We need a wheel for an underwater floor cleaner that weighs 2 kg. Three per robot, all the same, 150,000 a year.

It turns freely on a fixed stainless pin, 4 mm in diameter, whose axis is 22 mm above the floor. The tightest housing leaves a radius of 24.9 mm above the axis. Between its side faces there are 19.3 mm at axle height and 18.5 mm at the top of the wheel.

Under water it carries a few newtons at about 0.35 m/s, for an hour at a time. Ashore, someone leaning on the robot can put 100 N on one wheel, standing still. The water is chlorinated and carries fine sand, there is no grease, and the floor may be a soft vinyl liner.

The axle height sets the diameter at 44 mm. PP suits a plain bearing here: it takes up almost no water, so a 4.2 mm bore keeps its clearance on the 4 mm pin, and it needs no grease. For draft, the bore widens to 4.4 mm toward its ends, so the pin bears mainly on the middle. If only 5 mm of the length carries, 100 N gives 100 / (4 × 5) = 5 MPa, still well below PP's yield stress of about 30 MPa.

The tread is 16 mm wide and crowned, so its side edges stay off the liner. The hub stands 1.2 mm proud on each side. Only its small end faces can touch the housing, and the rim stays clear.

The wheel is injection moulded and parts on the crown, without slides. The parting line therefore runs on the liner, and the drawing must limit flash there to 0.1 mm. A solid disc would sink and cool slowly, so a 2 mm web joins hub and rim, with six 1.4 mm ribs on each side. Twelve notches a side break the tread's edges and leave a plain band 9.2 mm wide in the middle.

The part in CadQuery (millimetres):

```python
"""Wheel."""

import math
import cadquery as cq

THIN = 1.8
RIB = 1.4
DRAFT = 1
WHEEL_D, WHEEL_W, AXLE_D, WHEEL_POCKETS = 44, 16, 4, 12
HUB_END = 1.2  # how far a wheel's hub stands out


def tan(degrees):
    return math.tan(math.radians(degrees))


def block(size, z0, z1):
    """A drafted block about the z axis, of that size at z0 and narrowing toward z1."""
    inset = abs(z1 - z0) * tan(DRAFT)
    return (
        cq.Workplane("XY", origin=(0, 0, z0))
        .rect(*size)
        .workplane(offset=z1 - z0)
        .rect(size[0] - 2 * inset, size[1] - 2 * inset)
        .loft(ruled=True)
    )


def around(shape, radius, count, start=0):
    """Copies of a shape, turned about the z axis."""
    return (
        cq.Workplane("XY")
        .polarArray(radius, start, 360, count)
        .eachpoint(lambda place: shape.val().moved(place))
    )


def wheel_blank(d, width, bore, rim, proud):
    """A crowned rim, a web and a hub about z."""
    r, half, hub = d / 2, width / 2, bore / 2 + THIN
    side = [
        (r - rim + 0.15, half),
        (r - rim, 1),
        (hub + 0.15, 1),
        (hub, half + proud),
        (bore / 2 + 0.4, half + proud),
        (bore / 2 + 0.1, half + proud - 0.3),
    ]
    return (
        cq.Workplane("XZ")
        .moveTo(r - width / 9, -half)
        .threePointArc((r, 0), (r - width / 9, half))
        .polyline([*side, (bore / 2, 0), *[(x, -z) for x, z in side[::-1]]], includeCurrent=True)
        .close()
        .revolve(360, (0, 0), (0, 1))
    )


r = WHEEL_D / 2
wheel = wheel_blank(WHEEL_D, WHEEL_W, AXLE_D + 0.2, 4, HUB_END)
for way in (1, -1):
    pocket = block((6, 8), way * WHEEL_W / 2, way * 4.6)
    rib = block((r - 6.5, RIB), 0, way * (WHEEL_W / 2 - 1))
    wheel = wheel.cut(around(pocket, r + 0.7, WHEEL_POCKETS))
    wheel = wheel.union(around(rib, r / 2, WHEEL_POCKETS // 2, 180 / WHEEL_POCKETS))

result = wheel
```
